People drag machines by the rubber cord of this site plug. Two jaws grip the cord behind the terminals; this is the one under the screw heads. Heights run outward from its seat, which is 7.5 mm from the cord's axis.

- Cords are 26.7 to 36.8 mm thick. With the jaw seated, its grip face must be 10 mm from the axis.
- It slides outward in a frame window 17.5 mm wide along the cord and open at both ends. Two ribs on one wall, 2.4 mm wide and 1.2 mm high at the seat, stand 12.75 mm either side of centre.
- Two M5 screws pass 25.5 mm either side of centre, each pulling 800 to 1,100 N.
- Their heads press on a steel plate, 64 × 12 × 1.9 mm. Its feet lie at 5 mm height; from 18 mm off centre it rises at 60 degrees to a crown at 18 mm.
- Cord pull is 670 N, shared by two jaws. Assume friction of 0.3.
- Mud, rain and drops.
- 20,000 a year.

At 800 N a screw, the jaw presses with 1,600 N and holds 1,600 × 0.3 = 480 N by friction. Its share of the pull is 335 N, which it passes to the window's wall.

I mould it in nylon with 30 % glass, a V0 grade, because the screws bend it across the cord. Without the plate's help I estimate 45 MPa at 1,100 N a screw, still to be tested.

The back is an arch 20 mm high, deepest over the cord, where the bending is greatest. A channel 12.25 mm wide follows the plate's underside, so the plate bears on the ears and the crown. The plate stands 0.4 mm above the ears, and the screw heads touch only steel.

The saddle has a radius of 18.5 mm to suit the thickest cord. Two pockets, 2.4 mm wide, thin the heavy middle and leave three ribs of about 4 mm across the cord, which bite the jacket.

Two grooves run on the frame's ribs and keep the jaw centred in its open window. Everything opens along the screws, so the mould needs no slides.

CAD program (CadQuery, mm):

```python
"""Clamp jaw."""

from math import radians, tan
import cadquery as cq

DRAFT, WALL, PLAY = 0.6, 3, 0.25
STEEL_T = 1.9
GUIDE_Y, GUIDE_W, GUIDE_H = 12.75, 2.6, 1.3
JAW_L, JAW_W, JAW_EAR, JAW_H, JAW_ARCH = 69, 17, 6.5, 20, 55
SADDLE_R = 18.5
SADDLE_H = 2.5
JAW_POCKET = (38, 2.4)
STRAP_L, STRAP_W, STRAP_Z, STRAP_FOOT, STRAP_RISE, STRAP_ANGLE = 64, 12, 5, 18, 13, 60
STRAP_BEND = 2.5
STRAP_CROWN = STRAP_FOOT - STRAP_RISE / tan(radians(STRAP_ANGLE))
CLAMP_X = 25.5
CLAMP_HOLE_D = 5.5

CLAMP_HOLES = [(side * CLAMP_X, 0) for side in (1, -1)]


def strap_side():
    """All that lies under a clamp plate's lower face."""
    right = [(JAW_L, -STRAP_RISE), (JAW_L, 0), (STRAP_FOOT, 0), (STRAP_CROWN, STRAP_RISE)]
    feet = cq.selectors.BoxSelector(
        (-STRAP_FOOT - 1, -1, STRAP_Z - 1), (STRAP_FOOT + 1, 1, STRAP_Z + 1)
    )
    return (
        cq.Workplane("XZ", origin=(0, 0, STRAP_Z))
        .polyline(right + [(-x, z) for x, z in reversed(right)])
        .close()
        .extrude(JAW_W, both=True)
        .edges("|Y")
        .edges(feet)
        .fillet(STRAP_BEND + STEEL_T)
        .edges("|Y and >Z")
        .fillet(STRAP_BEND)
    )


def jaw_blank():
    outline = cq.Sketch().rect(JAW_L, JAW_W).vertices().fillet(1.5)
    body = cq.Workplane("XY").placeSketch(outline).extrude(JAW_H + 1, taper=DRAFT)
    profile = (
        cq.Workplane("XZ")
        .moveTo(JAW_ARCH / 2, JAW_EAR)
        .threePointArc((0, JAW_H), (-JAW_ARCH / 2, JAW_EAR))
        .lineTo(-JAW_L, JAW_EAR)
        .lineTo(-JAW_L, 0)
        .lineTo(JAW_L, 0)
        .lineTo(JAW_L, JAW_EAR)
        .close()
        .extrude(JAW_W, both=True)
    )
    saddle = (
        cq.Workplane("XZ", origin=(0, 0, SADDLE_H - SADDLE_R))
        .circle(SADDLE_R)
        .extrude(JAW_W, both=True)
    )
    # grooves for the frame's guide ribs
    groove = (
        cq.Sketch()
        .push([(GUIDE_Y, JAW_W / 2), (-GUIDE_Y, JAW_W / 2)])
        .rect(GUIDE_W + 2 * PLAY, 2 * GUIDE_H - PLAY)
        .reset()
        .vertices()
        .fillet(0.5)
    )
    grooves = cq.Workplane("XY").placeSketch(groove).extrude(JAW_H, taper=-DRAFT)
    holes = (
        cq.Workplane("XY")
        .pushPoints(CLAMP_HOLES)
        .circle((CLAMP_HOLE_D + 0.1) / 2)
        .extrude(JAW_EAR, taper=DRAFT)
    )
    return profile.cut(saddle).intersect(body).cut(grooves).cut(holes)


def jaw_pockets(jaw):
    # two pockets follow the jaw's back, and leave three ribs that bite the cord
    return (
        cq.Workplane("XY")
        .rarray(1, 6.5, 1, 2)
        .rect(*JAW_POCKET)
        .extrude(JAW_H, taper=DRAFT)
        .intersect(jaw.translate((0, 0, -WALL)))
    )


# channel for the steel plate
channel = (
    cq.Workplane("XY", origin=(0, 0, STRAP_Z))
    .rect(STRAP_L + 2 * PLAY, STRAP_W + PLAY)
    .extrude(JAW_H, taper=-DRAFT)
    .cut(strap_side())
)
jaw = jaw_blank().cut(channel)

result = jaw.cut(jaw_pockets(jaw))
```
